- Three equal cranks carry a shaker's platform round a 2 mm circle at up to 1,000 rpm. 4,500 a year.
- Datum: the crank's axis, z = 0 at the top of its bearing well.
- In the well: two 608 bearings (8 x 22 x 7 mm) with a 16 mm spacer between their inner rings, from z = -30 to 0.
- In the platform: one 608 bearing, from z = 26 to 33. The inner rings are 12.5 mm across.
- Both ends close with an M4 screw and a 12 mm washer that must clamp the inner rings.
- One crank of the three carries a pulley with a 14 mm bore, from z = 5.5 to 23.5. An M4 set screw at z = 15.5 drives it, and its heavy side must lie opposite the platform pin.
- Screws that keep the well's bearing stand up to z = 4.1, from 9 mm off the axis outward.
- Platform load: 20 N, turning with the crank. The pulley's belt, at z = 9, pulls with up to 30 N.

Equal throw matters more than strength here. About the upper well bearing's middle, the platform's 20 N at 33 mm and the belt's 30 N at 12.5 mm give at most 1,035 N mm, or 21 N/mm² in the 8 mm journal. C45 bar is ample and turns well. The journal and body are turned first, then the pin in jaws offset by 1 mm, so all three throws come from the same tooling.

The journal is 29.5 mm long in a 30 mm stack and the pin 6.5 mm in a 7 mm bearing, so the end washers land on the rings and not on the shaft. Shoulders of 11 mm touch the inner rings only.

A 16 mm collar ends at z = 5.5 and holds the pulley 1.4 mm over the keeper screws. The body above is 14 mm, wide enough to contain the offset shoulder. A flat, 1 mm deep, faces the pin's side and fixes the pulley's angle. All three cranks get it, so there is one part to stock.

The part in CadQuery (millimetres):

```python
"""Eccentric."""

import cadquery as cq

THROW = 1
BEARING_ID = 8
BEARING_W = 7
SPACER_L = 16
STACK_L = 2 * BEARING_W + SPACER_L
CRANK_D, CRANK_L, COLLAR_D, SHOULDER_D, SHOULDER_L, END_PLAY = 14, 26, 16, 11, 1.5, 0.5
FLAT_Z, FLAT_W, FLAT_DEPTH = 15.5, 6, 1
PULLEY_LIFT = 5.5
DEEP_M4 = 12.5
FIT = 0.02


def turned(*points):
    """A round body from its half section, as (radius, z)."""
    return cq.Workplane("XZ").polyline(points).close().revolve(360, (0, 0), (0, 1))


JOURNAL_D, JOURNAL_L, PIN_L = BEARING_ID - 0.01, STACK_L - END_PLAY, BEARING_W - END_PLAY  # g6, short so that the end screws clamp the rings

r, s, body, top = JOURNAL_D / 2, SHOULDER_D / 2, (CRANK_D - FIT) / 2, CRANK_L - SHOULDER_L
crank = turned((0, -JOURNAL_L), (r - 0.4, -JOURNAL_L), (r, 0.4 - JOURNAL_L), (r, 0), (s, 0), (s, SHOULDER_L),
               (COLLAR_D / 2, SHOULDER_L), (COLLAR_D / 2, PULLEY_LIFT), (body, PULLEY_LIFT), (body, top), (0, top))
pin = turned((0, -SHOULDER_L), (s, -SHOULDER_L), (s, 0), (r, 0), (r, PIN_L - 0.4), (r - 0.4, PIN_L), (0, PIN_L))

result = (
    crank.union(pin.translate((0, THROW, CRANK_L)))
    .faces(">Z").workplane(origin=(0, THROW, 0)).hole(4, DEEP_M4)
    .faces("<Z").workplane(origin=(0, 0, 0)).hole(4, DEEP_M4)
    # the flat sets the weight opposite the pin
    .cut(cq.Workplane("XY", origin=(0, CRANK_D / 2, FLAT_Z)).box(CRANK_D, 2 * FLAT_DEPTH, FLAT_W))
)
```
